Each side of a robot's forearm has a belt drive that needs a cover, so 3,000 are wanted a year. The datum is the wrist axis. A flat seat with a gasket, about 102 mm wide, runs from 49 mm beyond the axis to 318 mm behind it. Its M4 threads are 306 mm behind on the centre line, 206 mm behind at ±40, 105 mm behind at ±37 and 45 mm behind at ±35. The driven pulley sits on the axis, and the motor pulley 256 mm behind it on one side of the arm and 156 mm on the other. Pulleys are up to 44 mm across, and their end screws reach 21 mm above the gasket. The arm dips into totes, so the cover may rise no more than 37 mm, and it will bump against their walls.

Bumps against totes rule out thin plastic, and 3,000 a year pay for a permanent mould. The cover is cast in A356, faced on its rim, drilled and painted.

Its height follows from the drive: 21 mm to the pulley screws, 4 mm of wall and about 2 mm of air make 27 mm, well inside the limit. A 14 mm radius round the top lets it slide off a tote's edge, and the flanks lean 5° to leave the die.

The outline is 365 mm long and about 100 mm wide, rounded at the wrist, and symmetric about its length. The hollow runs its full length, so either motor position fits and the same casting serves both sides.

Seven niches, open to the edge, sink the M4 heads onto ears 3.5 mm thick. They are spread along both flanks and the rear end. The rounded end beyond the wrist has none, so there the cover's own stiffness must press the gasket, which is to be tested.

The part in CadQuery (millimetres):

```python
"""Forearm cover. The wrist axis stands at x = 795, y = 0, and +x points beyond it; the rim lies on the gasket at z = 0, and the cover rises toward +z."""

import math
import cadquery as cq

DIE_STOCK = 1  # on the rims of die-cast covers
CLEAR = 4.5  # M4, ISO 273 medium
HEAD = 7  # M4, ISO 4762
COVER_WALL, COVER_EAR = 4, 3.5
ARM_COVER = [(478, -49.5, 30), (700, -50, 400), (843.5, -48.5, 48), (843.5, 48.5, 48), (700, 50, 400), (478, 49.5, 30)]
ARM_COVER_H = 27
ARM_COVER_SCREWS = [(489, 0), (589, -40), (589, 40), (690, -37), (690, 37), (750, -35), (750, 35)]
LEAN = 5  # of its flanks, in degrees
EDGE = 14


def contour(level, outline, inset=0):
    """A counterclockwise outline [(u, v, corner radius), ...], set in by inset, as a wire of lines and arcs."""
    points = [complex(u, v) for u, v, _ in outline]
    arcs = []
    for before, point, after, (_, _, r) in zip(points[-1:] + points, points, points[1:] + points[:1], outline):
        come, go = (point - before) / abs(point - before), (after - point) / abs(after - point)
        along = come + go
        centre = point + 2j * r * along / abs(along) ** 2
        arc = [centre - 1j * way * (r - inset) for way in (come, along / abs(along), go)]
        arcs.append([(p.real, p.imag) for p in arc])
    wire = cq.Workplane("XY", origin=(0, 0, level)).moveTo(*arcs[-1][2])
    for start, middle, end in arcs:
        wire = wire.lineTo(*start).threePointArc(middle, end)
    return wire.close().val()


def drafted(outline, parting, end, draft, inset=0):
    """A prism that narrows from the parting toward its end."""
    slope = math.tan(math.radians(draft))
    wires = [contour(parting, outline, inset), contour(end, outline, inset + (end - parting) * slope)]
    return cq.Workplane(obj=cq.Solid.makeLoft(wires, True))


def dome(wall=0):
    """The outside of a cover with the stock on its rim, or the room under it."""
    slope = math.tan(math.radians(LEAN))
    inset = wall * math.hypot(1, slope) - DIE_STOCK * slope
    return (
        drafted(ARM_COVER, -DIE_STOCK, ARM_COVER_H - wall, LEAN, inset)
        .faces(">Z").edges().fillet(EDGE - wall)
    )


def outward(u, v):
    """The direction from a screw to the nearest edge, in degrees."""
    sides = []
    for (u0, v0, _), (u1, v1, _) in zip(ARM_COVER, ARM_COVER[1:] + ARM_COVER[:1]):
        du, dv = u1 - u0, v1 - v0
        gap = (du * (v - v0) - dv * (u - u0)) / math.hypot(du, dv)
        sides.append((gap, math.degrees(math.atan2(dv, du)) - 90))
    return min(sides)[1]


def niches(wall, floor):
    """The recesses for the screws, each open toward the nearest edge; with wall, the far side of their walls."""
    half = HEAD / 2 + 1 + wall
    plan = [(-half, -half, half), (30, -half - 8, half), (30, half + 8, half), (-half, half, half)]
    niche = drafted(plan, floor, ARM_COVER_H + 1, -3)
    return [
        niche.rotate((0, 0, 0), (0, 0, 1), outward(u, v)).translate((u, v, 0))
        for u, v in ARM_COVER_SCREWS
    ]


outside = dome()
for niche in niches(0, COVER_EAR):
    outside = outside.cut(niche)

room = dome(COVER_WALL)
for niche in niches(COVER_WALL, -DIE_STOCK - 1):
    room = room.cut(niche)

rim = cq.Workplane("XY", origin=(660.75, 0, 0)).rect(373.5, 108).extrude(-DIE_STOCK - 0.5)
screw_holes = cq.Workplane("XY").pushPoints(ARM_COVER_SCREWS).circle(CLEAR / 2).extrude(COVER_EAR + 1)

result = outside.cut(room).cut(rim).cut(screw_holes)
```
